- Fixes the two legs of a tubular heater to a grill's deck, and serves as the inner stop for six pans.
- Datum: the deck's flat hub, on which it sits; the front is at 270°.
- Heater legs: 6.5 mm steel tubes, upright, at x = ±12, y = −6. They are straight up to 18.6 mm, where they start to bend. Pushing on a terminal loads a leg with 70 N along its axis. The joint must conduct to earth.
- The legs pass the deck on an island 3 mm high, 46 × 22 mm, round the same centre. Spills from above must not reach its holes.
- Pans: six noses arrive every 60° from 0° and must stop at radius 35.8 mm; they touch with a sheet edge 10 mm up.
- Holes for 3 mm rivets wait in the deck at radius 43 mm, at 90°, 210° and 330°.
- Hot, greasy surroundings. 100,000 a year.

Stop, roof and clamp can be one drawn cap, so the flange is a cup of 0.8 mm DC01 steel, nickel plated against grease and damp.

Its wall has a radius of 35.75 mm and stays vertical up to 12.5 mm, 2.5 mm above the pans' edges, so they meet a square stop. The closed top, 15.5 mm up, covers the island and sheds spills.

Each leg passes through a collar, 6.5 mm in bore and 1.2 mm high, which is squeezed on to the tube. The crimp holds the leg against the 70 N and makes the earth contact without welding. The collars end at 16.7 mm, below the start of the bends. They are extruded from 4 mm pilot holes, which leave just enough metal for that height.

A narrow brim stiffens the cup's foot. Three ears carry the rivet holes, at the angles that lie between pans.

The part in CadQuery (millimetres):

```python
"""Heater flange."""

import math
import cadquery as cq

PAN_AT = 96
PAN_IN = 38
PAN_CORNER = 18
PAN_FLANGE = 2.2
TUBE_D = 6.5
LEG_X = 12
LEG_Y = -6
FLANGE_R = PAN_AT - 2 * PAN_IN + PAN_CORNER - PAN_FLANGE - 0.05
FLANGE_H, FLANGE_T, COLLAR_H, BRIM_R, EAR_AT, EAR_W, EAR_ANGLES = 15.5, 0.8, 1.2, 38.5, 43, 10, (90, 210, 330)
FLANGE_PROFILE = [(0, FLANGE_H, 0), (FLANGE_R, FLANGE_H, 3), (FLANGE_R, FLANGE_T, 1.2), (EAR_AT + EAR_W, FLANGE_T, 0)]
RIVET_HOLE = 3.2


def flange_form(depth):
    """A pin opens each pilot hole to a collar, and runs on past its rim."""
    _, (wall, top, bend), (_, foot, root), (rim, _, _) = FLANGE_PROFILE
    wall, top, foot = wall - depth, top - depth, foot - depth
    bend, root = bend - depth, root + depth
    form = (
        cq.Workplane("XZ")
        .moveTo(0, -25)
        .lineTo(0, top)
        .lineTo(wall - bend, top)
        .tangentArcPoint((bend, -bend))
        .lineTo(wall, foot + root)
        .tangentArcPoint((root, -root))
        .lineTo(rim, foot)
        .lineTo(rim, -25)
        .close()
        .revolve()
    )
    pins = (
        cq.Workplane("XY", origin=(0, LEG_Y, top))
        .rarray(2 * LEG_X, 1, 2, 1)
        .circle(TUBE_D / 2 + FLANGE_T - depth)
        .extrude(COLLAR_H + 2 * FLANGE_T)
    )
    return (
        form.union(pins)
        .edges("%CIRCLE")
        .filter(lambda e: e.radius() < TUBE_D and abs(e.Center().z - top) < 0.01)
        .fillet(FLANGE_T / 2 + depth)
    )


# The ears are laid out from +x, then turned to their angles
brim = (
    cq.Workplane("XY")
    .circle(BRIM_R)
    .extrude(FLANGE_H + COLLAR_H)
    .polarArray(EAR_AT - EAR_W / 2, 0, 360, len(EAR_ANGLES))
    .slot2D(2 * EAR_W, EAR_W)
    .extrude(FLANGE_H + COLLAR_H)
    .edges("|Z")
    .filter(lambda e: abs(math.hypot(e.Center().x, e.Center().y) - BRIM_R) < 0.01)
    .fillet(3)
    .polarArray(EAR_AT, 0, 360, len(EAR_ANGLES))
    .circle(RIVET_HOLE / 2)
    .cutThruAll()
    .rotate((0, 0, 0), (0, 0, 1), EAR_ANGLES[0])
)

result = brim.intersect(flange_form(0)).cut(flange_form(FLANGE_T))
```
